The pedestal under our picking arm needs a member that lies on two uprights and carries one edge of a steel plate. The uprights are 30 × 30 slotted profile (slot 8), 275 mm between centres, each with an M6 thread in the middle of its top. The plate is 305 mm long on this side, and the arm is bolted to its middle. Its two corner screws, M6, pass down through this member into the uprights; eight more lie between them at 30.6 mm pitch and end in this member. Cross members of the same profile butt against its inner side, centred over each upright. Their M6 end screws have their heads inside this member and are tightened from outside with a 4 mm hexagon key. Each upright pushes or pulls with up to 1,200 N. 400 a year, outdoors.

I saw this from the same 30 × 30 profile in 6063, 305 mm long, so it covers both uprights and ends flush with the plate. The eight middle screws find nuts in its top slot.

All the drilling is at the two stations 15 mm from the ends. A vertical Ø6.6 hole lets the plate's corner screw through the core. One screw thus clamps plate, rail and upright together. The rail still bends, as the arm's load also reaches it between the uprights. At worst the 2,400 N of both uprights meets it midway: 2,400 × 275 / 4 = 165,000 N mm, over a section modulus of 2,470 mm³, gives 67 N/mm². The profile's 6063-T6 yields at about 170, so it holds.

A horizontal Ø5 hole crosses at the same station. A 4 mm key measures 4.6 over its corners, so it passes through and reaches the cross member's screw in the inner slot. The key must go in before the corner screw, as the two holes meet. The ends stay untapped, since nothing fastens there.

The model, in CadQuery:

```python
"""Top rail, drawn standing on one end at z = 0. In use it lies down: z runs along it, x is vertical and y points across it."""

import cadquery as cq

CLEAR = {2.5: 2.9, 3: 3.4, 4: 4.5, 5: 5.5, 6: 6.6, 8: 9}
PROFILE, PROFILE_BORE, SLOT_W, SLOT_LIP, SLOT_ROOM, SLOT_FLOOR = 30, 5, 8.2, 2.2, 16.5, 6  # 30 series, slot 8
KEY_HOLE = 5
PLATE_Y = 305


def profile_bar(length):
    side = PROFILE / 2
    half = [(SLOT_W / 2, side), (SLOT_W / 2, side - SLOT_LIP), (SLOT_ROOM / 2, side - SLOT_LIP), (SLOT_ROOM / 2, SLOT_FLOOR + 4), (SLOT_ROOM / 2 - 4, SLOT_FLOOR)]
    slot = cq.Workplane("XY").polyline(half + [(-x, y) for x, y in half[::-1]]).close().extrude(length)
    bar = cq.Workplane("XY").rect(PROFILE, PROFILE).extrude(length).edges("|Z").fillet(2)
    for a in (0, 90, 180, 270):
        bar = bar.cut(slot.rotate((0, 0, 0), (0, 0, 1), a))
    return bar.cut(cq.Workplane("XY").circle(PROFILE_BORE / 2).extrude(length))


def cross_holes(d, plane, *levels):
    """Through a profile's core, from the floor of one slot to that of the other."""
    return cq.Workplane(plane).pushPoints([(0, z) for z in levels]).circle(d / 2).extrude(SLOT_FLOOR, both=True)


def top_rail_holes():
    """The plate's corner screws pass through it into the legs."""
    ends = PROFILE / 2, PLATE_Y - PROFILE / 2
    return [cross_holes(CLEAR[6], "YZ", *ends), cross_holes(KEY_HOLE, "XZ", *ends)]


length = PLATE_Y

bar = profile_bar(length)
for holes in top_rail_holes():
    bar = bar.cut(holes)

result = bar
```
